- Protects the knee-side cut edge of a leather cuff that arches over a patient's calf.
- Datum: the plane of the frame's tubes, under the cuff.
- Cuff: 94 mm wide, outside radius 61 mm with a 6 mm flat at the top. The inside of its top is 84 mm up, and it leans 7 degrees toward the ankle.
- The cuff's ends go down inside a padded trough whose edges are 20 mm up. One end is sewn to the trough; the other is free, and goes deeper on a thinner calf. Nothing may add thickness inside the trough.
- A 54 mm wide patch lies along the middle of the cuff.
- The cuff is bent open and closed for each patient, and wiped.
- 300 a year.

The edge needs a second layer that bends with the cuff, so I use the same kind of material: a leather strip 1.5 mm thick, sewn on the outside.

It is 6 mm wide, enough for a row of stitches, and leaves 14 mm between itself and the patch.

It follows the arch and stops 1 mm above the trough's edge on the sewn side. On the free side it ends 20 mm higher, measured along the cuff, because there the cuff goes deeper on a thinner calf: a strip that stopped 1 mm above that edge too would reach it after 1 mm. So the cuff slides in at its own thickness down to a calf 20 mm less round than the one drawn, still with 1 mm to spare. That gives a strip about 200 mm long. The cuff leans, so the ends are cut at a slight slant to finish level with the trough. The strip is cut flat and shaped over a form before sewing.

The price is 21 mm of bare cuff edge above the trough on the free side, at the girth drawn. A calf more than 21 mm less round still brings the strip to the trough's edge; if the machine is to take such calves, `FREE_RISE` has to grow by the difference, and the bare edge with it.

The model, in FreeCAD:

```python
"""Calf binding long.

The origin is on the cuff's outside, at the middle of its top, about 86 mm over the plane of the tubes.
x runs across the leg to the cuff's free side, y toward the ankle and z up, both leaning with the cuff.
"""

from math import cos, radians, sin
import FreeCAD as App
import Part
from FreeCAD import Vector

LEATHER = 2
PAD_T = 4
BINDING_T = 1.5
BINDING_W = 6
CALF_CRADLE = dict(half=68, edge=20)
CUFF_W = 94
CUFF_CROWN = 3
CALF_CUFF = dict(high=84, tilt=7)
FREE_RISE = 20  # the strip ends so much higher on the cuff's free side, which goes deeper on a thinner calf


def cuff_radius(cradle):
    return cradle["half"] - PAD_T - LEATHER - CUFF_CROWN


def bent_side(side, t, r, angle, allowance, y0, y1, ends):
    """The bend and the straight end of a band, toward x for side 1 and away from it for -1; ends are its flat lengths at y0 and y1."""
    x = side * CUFF_CROWN
    centre, axis = Vector(x, 0, -r), Vector(0, side, 0)
    section = Part.Face(Part.makePolygon([
        Vector(x, y0, 0), Vector(x, y1, 0), Vector(x, y1, t), Vector(x, y0, t), Vector(x, y0, 0)]))
    bend = section.revolve(centre, axis, angle)
    flat = Part.Face(Part.makePolygon([
        Vector(x, y0, 0), Vector(side * (ends[0] - allowance), y0, 0),
        Vector(side * (ends[1] - allowance), y1, 0), Vector(x, y1, 0), Vector(x, y0, 0)]))
    straight = flat.extrude(Vector(0, 0, t)).rotated(centre, axis, angle)
    return [bend, straight]


def arch(cradle, cuff, t, lift, y0, y1, low, rise):
    """A band over the limb from y0 to y1, lifted off the cuff's inside, whose ends are cut level at low over the tubes; the free one, toward x, is shorter by rise."""
    r = cuff_radius(cradle)
    neutral = r + lift + t / 2
    allowance = radians(90) * neutral
    fold_end = CUFF_CROWN + allowance
    ends = [fold_end + (cuff["high"] - low - y * sin(radians(cuff["tilt"]))) / cos(radians(cuff["tilt"])) - r for y in (y0, y1)]
    sewn = [max(end, fold_end + 2) for end in ends]
    free = [end - rise for end in sewn]
    wrap = min(90, 90 * (min(free) - 2 - CUFF_CROWN) / allowance)  # the free side's bend stops 2 short of its end

    crown = Part.makeBox(2 * CUFF_CROWN, y1 - y0, t, Vector(-CUFF_CROWN, y0, 0))
    free_side = bent_side(1, t, r + lift, wrap, radians(wrap) * neutral, y0, y1, free)
    sewn_side = bent_side(-1, t, r + lift, 90, allowance, y0, y1, sewn)
    return crown.multiFuse(free_side + sewn_side).removeSplitter()


def flat_binding(cradle, cuff, side):
    return arch(cradle, cuff, BINDING_T, LEATHER, *sorted((side * CUFF_W / 2, side * (CUFF_W / 2 - BINDING_W))), cradle["edge"] + 1, FREE_RISE)


result = flat_binding(CALF_CRADLE, CALF_CUFF, -1)
Part.show(result)
```
